This housing joins a drone's 1 kg camera turret to its pod, and people slide it out by hand in the field. All positions are behind the turret ball's centre: a clear dome, 132 mm across, ends at 22 mm; a 129 mm disc that carries the turret, notched 13 mm wide at top and bottom to 57 mm from its centre, has its front face at 107 mm and four 2.9 mm thread-forming screws on a 60.3 mm radius; the pod begins at 140 mm with a 133 mm bore and 136 mm outside, is blocked from 156 mm on, and has M5 screws at 148 mm, top and bottom, and a key slot in its front edge, 6.6 mm wide and 6.5 mm long, 30° from the top toward the aircraft's left. The turret enters from the rear, with a 112 mm ball and side covers of 57.5 mm radius within 42° of horizontal; the camera should see as nearly straight down as possible, the load is 29 N at 3 g, rain must stay out at the front, and 60 are needed a year.

A thin round shell with lugs inside suits sintered PA12, and 60 a year does not justify a mould. The wall is 1.5 mm.

The shell starts 10 mm behind the ball's centre. That leaves 12 mm of overlap to bond the dome against a shoulder, which also seals the front. Starting further back would clear the downward view but shorten this bond.

At the rear a 14 mm spigot slides into the pod with 0.3 mm of radial play. Two bosses hold M5 inserts for the pod's screws, and a 6 mm key allows only one angle.

The rear bore is 129.6 mm, so the turret's disc passes through; its notches clear the two insert bosses, which reach in to 57.9 mm. Its four lugs stand 60° from horizontal and reach in to a 56.8 mm radius. There they clear the 112 mm ball; nearer the sides they would catch its covers.

The part in CadQuery (millimetres):

```python
"""Barrel. The camera module's housing: the dome is bonded into its mouth, and its spigot slides into the pod."""

import cadquery as cq

GLUE = 0.15  # bond line
SLIP = 0.3  # play of printed pieces that come apart
PILOT_29 = 2.3
BARREL_R, POD_R, POD_WALL, MOUTH, SEAM, SEAM_LAP = 69, 68, 1.5, 10, 140, 14
DOME_R = 66
DOME_SKIRT = 22
LATCH_Y = SEAM + 8
KEY_ANGLE = 30
BRIDGE_Y = 62
BRIDGE = 6
ROLL_MOTOR = (46, 24, 12.8, 28, 3)
ROLL_PLATE_Y = BRIDGE_Y + BRIDGE + ROLL_MOTOR[1]
ROLL_PLATE = 3
ISOLATOR = (10, 12)
BULKHEAD_Y = ROLL_PLATE_Y + ROLL_PLATE + ISOLATOR[1]
BULKHEAD_R, LUG_R, LUG_ANGLES = 64.5, 60.3, (60, 120, 240, 300)

SEAM_BORE = POD_R - POD_WALL

inner, lap, bore_r = BARREL_R - POD_WALL, SEAM_BORE - SLIP, BULKHEAD_R + 0.3
barrel = (
    cq.Workplane("XY")
    .moveTo(DOME_R + 1.2, MOUTH)
    .threePointArc((BARREL_R - 0.5, MOUTH + 3.5), (BARREL_R, MOUTH + 8))
    .polyline(
        [
            (BARREL_R, SEAM - 0.3),
            (BARREL_R - 0.6, SEAM),
            (lap, SEAM),
            (lap, SEAM + SEAM_LAP - 0.6),
            (lap - 0.6, SEAM + SEAM_LAP),
            (bore_r, SEAM + SEAM_LAP),
            (bore_r, SEAM - 2),
            (inner, SEAM - 6),
            (inner, DOME_SKIRT + 2),
            (DOME_R - 3, DOME_SKIRT + 2),
            (DOME_R - 3, DOME_SKIRT),
            (DOME_R + GLUE, DOME_SKIRT),
            (DOME_R + GLUE, MOUTH),
        ],
        includeCurrent=True,
    )
    .close()
    .revolve(360, (0, 0, 0), (0, 1, 0))
)

lug = (
    cq.Workplane("XZ", origin=(0, BULKHEAD_Y, 0))
    .moveTo(LUG_R, 0)
    .circle(7 / 2)
    .extrude(12)
    .moveTo((LUG_R + inner + 0.5) / 2, 0)
    .rect(inner + 0.5 - LUG_R, 4)
    .extrude(12)
    .moveTo(LUG_R, 0)
    .circle(PILOT_29 / 2)
    .cutBlind(10)
)
for angle in LUG_ANGLES:
    barrel = barrel.union(lug.rotate((0, 0, 0), (0, 1, 0), -angle))

# below and above
latch = cq.Workplane("XY", origin=(0, LATCH_Y, -lap + 0.5)).circle(11 / 2).extrude(7.8)
latch_bore = cq.Workplane("XY", origin=(0, LATCH_Y, 0)).circle(6 / 2).extrude(BARREL_R, both=True)
barrel = barrel.union(latch).union(latch.mirror("XY")).cut(latch_bore)

key = (
    cq.Workplane("XY", origin=(0, SEAM + 3, lap - 1))
    .box(6, 6, POD_R - 0.2 - (lap - 1), centered=(True, True, False))
    .rotate((0, 0, 0), (0, 1, 0), KEY_ANGLE)
)
barrel = barrel.union(key)

result = barrel
```
